- Joins one insulated wire to one jack spring in a network plug; the wire isn't stripped.
- Heights in mm from the plug's contact face.
- Slot in the plastic body: from height 1.0, where it is 3.2 long and 0.39 wide, up to the wire channel, where 0.5° of draft a side leaves 3.15 by 0.34. Between neighbouring slots, only the last 0.6 at each end has walls.
- Wire channel: 1.04 bore, centre at 4.2, running along the slot. Wire 0.81 to 0.97 over the insulation, copper about 0.5.
- Supplied with the mating edge at -0.9 and the channel clear. A tool then pushes it up once, to 0.58 (0.45 to 0.71), and it must stay there.
- Jack spring: rubs along the lower edge, 750 matings.
- 1.5 A, -40 to 85 °C.
- 16,000,000 a year, so material and plating must be spared.

At 16,000,000 a year this is a flat stamping: phosphor bronze strip, 0.4 thick, 0.01 more than the slot at its mouth and 0.06 more at the channel. Thick gold over nickel goes only on the mating edge, which takes the wear.

The height is 4.0. Before crimping the tips are at 3.1, 0.58 below the channel. Afterwards they are at 4.58, and at the deepest stroke they just press into its roof.

Two tines stand one behind the other, coined from opposite sides so that their edges are 0.3 apart and wedge into the flanks of 0.5 copper. Behind the edges they total 0.78 mm², or 1.9 A/mm².

Two pairs of barbs hold the blade. The upper pair enters first; it stands out 0.08 and, once crimped, bites 0.10 in the narrowing slot. The lower stands out 0.15 and bites 0.17, into fresh plastic. The 3.4 head is pressed into the slot last, with 0.1 of bite at each end.

CAD program (FreeCAD, mm):

```python
"""Contact."""

import math

import FreeCAD as App
import Part
from FreeCAD import Vector

BLADE_T = 0.4
BLADE_L = 3.4
EDGE_L, EDGE_RISE, HEAD_H, NECK_L, NECK_H = 2.3, 0.6, 1.3, 2.5, 2.0
SLOT_L = 3.2
BARBS, BARB_L = [(2.45, 0.15), (2.95, 0.08)], 0.35  # (height, bite): both pairs stay in the slot, and the lower cuts deeper than the upper's track
TINE_X, TINE_TIP, BLADE_H, CROTCH = 1.0, 0.2, 4.0, (0.2, 3.0)
TINE_T = [(0, 0.05), (0.25, 0.11), (0.55, BLADE_T)]  # (below the tip, thickness): coined to edges from opposite sides, they wedge the copper between them
FLANK = SLOT_L / 2
HALF_BLADE = [  # (x, height above the mating edge, corner radius)
    (EDGE_L / 2, 0, 0.3), (BLADE_L / 2, EDGE_RISE, 0.3), (BLADE_L / 2, HEAD_H, 0.2), (NECK_L / 2, HEAD_H, 0.15), (NECK_L / 2, NECK_H, 0.15),
    (FLANK, NECK_H, 0.1), *[corner for z, bite in BARBS for corner in [(FLANK, z, 0), (FLANK + bite, z, 0.02), (FLANK, z + BARB_L, 0)]],
    (TINE_X + TINE_TIP / 2, BLADE_H, 0.1), (TINE_X - TINE_TIP / 2, BLADE_H, 0.1), (*CROTCH, 0.2)]
BLADE = HALF_BLADE + [(-x, z, r) for x, z, r in reversed(HALF_BLADE)]


def rounded(corners):
    """A face from (x, y, radius) corners."""
    points = [Vector(x, y, 0) for x, y, r in corners]
    bends = []
    for i, (x, y, r) in enumerate(corners):
        point = points[i]
        back = (points[i - 1] - point).normalize()
        ahead = (points[(i + 1) % len(points)] - point).normalize()
        half = back.getAngle(ahead) / 2
        reach = r / math.tan(half)
        middle = point + (back + ahead).normalize() * (r / math.sin(half) - r)
        bends.append((r, point + back * reach, middle, point + ahead * reach))

    edges = []
    for i, (r, start, middle, end) in enumerate(bends):
        edges.append(Part.LineSegment(bends[i - 1][3], start).toShape())
        if r:
            edges.append(Part.Arc(start, middle, end).toShape())
    return Part.Face(Part.Wire(edges))


def tine_coin(side):
    """What the die presses out of one tine, from one face of the blade."""
    points = [Vector(0, BLADE_H - below, side * (BLADE_T / 2 - t)) for below, t in TINE_T]
    points.append(Vector(0, BLADE_H, -side * BLADE_T / 2))
    profile = Part.Face(Part.makePolygon(points + points[:1]))
    return profile.extrude(Vector(side * BLADE_L, 0, 0))


blade = rounded(BLADE).extrude(Vector(0, 0, BLADE_T))
blade.translate(Vector(0, 0, -BLADE_T / 2))
contact = blade.cut(tine_coin(1)).cut(tine_coin(-1))

result = contact
Part.show(result)
```
